This cross wall closes the battery bay of a driverless stacker toward the mast. Datum: truck centre line and floor; positions are (across, up), left negative.

Welded round it: side walls 700 apart, floor at 35, roof at 1,170 to 1,180. A cover passes at 1,226. Two legs, 190 either side, are welded behind it. Each ends in two upright bars, 22 to 77 high, reached only from outside, and pushes down with up to 27 kN.

Through it go:
- hoses and cables in oval membrane grommets, 36 × 110, at (±322, 1,055)
- one lead each side in a 20 mm grommet at (±320, 55)
- two M8 screws for the battery lock at (−330, 857 and 887)
- two M4 cover screws at (±140, 1,205)
- a driver for M6 screws, at (−47.5, 862.5 and 897.5)

The lead-acid battery needs 250 cm² of opening, high up. 300 a year.

Everything here lies in one plane, so it is a laser-cut plate of 8 mm S355, welded and coated with the chassis.

The legs set the loading. Each has two bars, welded on their outer faces over the 42 mm that overlap the plate. With a 4 mm throat that is 2 × 42 × 4 = 336 mm², so 27 kN gives about 80 MPa.

Gas collects under the roof, so the vents sit there: five windows of 100 × 52 mm, their top edge 6 mm below the roof. Together they open 257 cm². The 12 mm webs between them keep the upper edge tied to the plate, and the row ends 30 mm short of the hose slots.

The top stops at 1,224 mm, 2 mm under the cover. Lock and cover screws get clearance holes of 9 and 4.5 mm. The two access holes are 16 mm, wide enough for an M6 head and its driver.

The part in CadQuery (millimetres):

```python
"""Rear bulkhead."""

import cadquery as cq

SIDES = (-1, 1)
WALL = 8
INSIDE = 350  # centre line to the side wall
WALL_TOP = 1230
FLOOR_Z, FLOOR_T = 23, 12
FLOOR_TOP = FLOOR_Z + FLOOR_T
HOSE_WAY, HOSE_WAY_SIZE = (322, 1055), (110, 36)  # through both bulkheads
LOW_WAY = (320, 55)
WAY_D = 20
VENT, VENT_Z, VENT_PITCH, VENTS = (100, 52), 1138, 112, 5  # under the battery bay's roof; EN 62485-3 asks for 250 cm2
ACCESS_D = 16
LOCK_Z = 872
LOCK_SCREWS = [(-330, LOCK_Z + s * 15) for s in SIDES]
PLUG_AT = (-95, 880)
PLUG = (95, 70, 33)
PLUG_PITCH = 35
LID_SCREWS = [(s * 140, 1205) for s in SIDES]
CLEARANCE = {3: 3.4, 4: 4.5, 5: 5.5, 6: 6.6, 8: 9, 10: 11, 12: 13.5, 16: 17.5}


def pair(place):
    return [(s * place[0], *place[1:]) for s in SIDES]


PLUG_SCREWS = [(PLUG_AT[0] + PLUG[0] / 2, PLUG_AT[1] + s * PLUG_PITCH / 2) for s in SIDES]


def bulkhead(top):
    return (
        cq.Workplane("XZ")
        .moveTo(0, (FLOOR_TOP + top) / 2)
        .rect(2 * INSIDE, top - FLOOR_TOP)
        .pushPoints(pair(HOSE_WAY))
        .slot2D(*HOSE_WAY_SIZE, angle=90)
        .pushPoints(pair(LOW_WAY))
        .circle(WAY_D / 2)
    )


vents = (
    cq.Workplane("XZ", origin=(0, 0, VENT_Z))
    .rarray(VENT_PITCH, 1, VENTS, 1)
    .rect(*VENT)
    .extrude(WALL)
    .edges("|Y")
    .fillet(8)
)

plate = (
    bulkhead(WALL_TOP - 6)
    .pushPoints(LID_SCREWS)
    .circle(CLEARANCE[4] / 2)
    .pushPoints(LOCK_SCREWS)
    .circle(CLEARANCE[8] / 2)
    .pushPoints(PLUG_SCREWS)
    .circle(ACCESS_D / 2)
    .extrude(WALL)
    .cut(vents)
)

result = plate
```
